The front wheel of our driverless scrubber steers and drives, and fingers or loose litter must be kept off its front. That is this part's job; it turns with the wheel.

Measure from the steering axis and the floor. The wheel is 160 mm across and 50 mm wide, centred on the axis. Its gearbox has a lug, 22 mm wide, whose flat front face lies 85 mm ahead, from 168 to 196 mm high, with M5 threads at 176 and 189 mm on the centreline. The bearing above starts at 200 mm. Beside the wheel, the gearbox reaches 52 mm forward. Ahead, the bumper comes to 91 mm from the steering axis when it is pushed right in. Everything, screw heads too, must stay within 90 mm of that axis, and 60 mm above the floor.

Allow for a 100 N push at the lower end. Wet grit is normal. Yearly need: 200.

A channel wraps the wheel's front and is stiff for its weight, so 2 mm S235 is enough. It is cut by laser, bent, milled along the toe's edges, tumbled for the hands that meet it, and zinc plated.

The flat face lies on the gearbox lug, which leaves 5 mm to the tyre. From it the sides splay at 22 degrees and run back as cheeks, 62 mm apart inside: 6 mm clear of each side of the wheel. They end 56 mm ahead of the steering axis, 4 mm before the gearbox.

The channel reaches from 70 to 196 mm, under the bearing. Below 102 mm the cheeks stop and only the face runs on, as a narrowing toe. A 100 N push there bends the toe's top by 100 × 32 = 3.2 N m; taken as a flat strip about 38 mm wide beside its slot, it sees some 130 MPa. Two M5 screws, one above the other, hold the guard. They need button heads, 2.75 mm high, which reach 89.8 mm from the steering axis; cap heads of 5 mm would meet the pushed-in bumper. The cheeks' rear corners are rounded to 8 mm.

Beside the toe's folds the metal narrows from 9 mm to 1.5 mm at the foot, but a 12 mm vee needs some 8 mm to bear on. So the blank keeps a strip 10 mm wide beside each fold down to the foot, in one piece with the toe: small ties so near the fold would bend before it does. The strips are milled back to the drawn edge after bending, before the guard is tumbled. Left on, they would come within 2 mm of the tyre at axle height, where the milled edge leaves 3.7 mm.

CAD program (CadQuery, mm):

```python
"""Wheel guard. y = 0 lies on the reducer's lug."""

import math
import cadquery as cq


def sind(angle):
    return math.sin(math.radians(angle))


def cosd(angle):
    return math.cos(math.radians(angle))


def tand(angle):
    return math.tan(math.radians(angle))


CLEAR = {3: 3.4, 4: 4.5, 5: 5.5, 6: 6.6, 8: 9}
GUARD_T = 2
GUARD_SCREWS = [(0, z) for z in (176, 189)]
GUARD_FACE_X, GUARD_SPLAY, GUARD_CHEEK_X, GUARD_DEPTH = 13, 22, 33, 31  # a bright channel wraps the wheel's front
GUARD_TOE_Z, GUARD_CHEEK_Z, GUARD_TOP_Z, GUARD_SWEEP_R = 70, 102, 196, 12  # its face runs on down as a toe
GUARD_SLOT, GUARD_SLOT_SIZE = (4, 106), (20, 5)


def both_sides(points):
    """A left half outline, completed by its mirror image."""
    return [*points, *[(-x, y) for x, y in reversed(points) if x]]


def bent(points, radius):
    """A full-height block on a half outline, its folds rounded and its rear corners sharp."""
    return (
        cq.Workplane("XY", origin=(0, 0, GUARD_TOE_Z))
        .polyline(both_sides(points))
        .close()
        .extrude(GUARD_TOP_Z - GUARD_TOE_Z)
        .edges("|Z")
        .edges("not >Y")
        .fillet(radius)
    )


fold, rear = (GUARD_FACE_X, -GUARD_T), GUARD_DEPTH - GUARD_T
cheek_y = (GUARD_CHEEK_X - GUARD_FACE_X) * tand(GUARD_SPLAY) - GUARD_T
half = [(GUARD_CHEEK_X, rear), (GUARD_CHEEK_X, cheek_y), fold]
inner_half = [
    (GUARD_CHEEK_X - GUARD_T, rear),
    (GUARD_CHEEK_X - GUARD_T, cheek_y + GUARD_T * tand((90 - GUARD_SPLAY) / 2)),
    (GUARD_FACE_X - GUARD_T * tand(GUARD_SPLAY / 2), 0),
]

splay = cq.Plane(
    origin=(*fold, 0),
    xDir=(cosd(GUARD_SPLAY), sind(GUARD_SPLAY), 0),
    normal=(sind(GUARD_SPLAY), -cosd(GUARD_SPLAY), 0),
)
sweep_corner = (9, GUARD_CHEEK_Z)
# the blank keeps 10 mm beside the toe's folds, milled back to this edge after bending
relief = (
    cq.Workplane(splay)
    .workplane(offset=-GUARD_DEPTH)
    .polyline([(1.5, GUARD_TOE_Z), (GUARD_DEPTH, GUARD_TOE_Z), (GUARD_DEPTH, GUARD_CHEEK_Z), sweep_corner])
    .close()
    .extrude(2 * GUARD_DEPTH)
    .edges(cq.selectors.NearestToPointSelector(splay.toWorldCoords(sweep_corner).toTuple()))
    .fillet(GUARD_SWEEP_R)
)

openings = (
    cq.Workplane("XZ")
    .pushPoints([GUARD_SLOT])
    .slot2D(*GUARD_SLOT_SIZE, 90)
    .pushPoints(GUARD_SCREWS)
    .circle(CLEAR[5] / 2)
    .extrude(GUARD_T)
)

guard = (
    bent(half, 2 * GUARD_T)
    .cut(bent(inner_half, GUARD_T))
    .cut(relief)
    .cut(relief.mirror("YZ"))
    .edges("|X")
    .edges(">Y")
    .fillet(8)
    .cut(openings)
)

result = guard
```
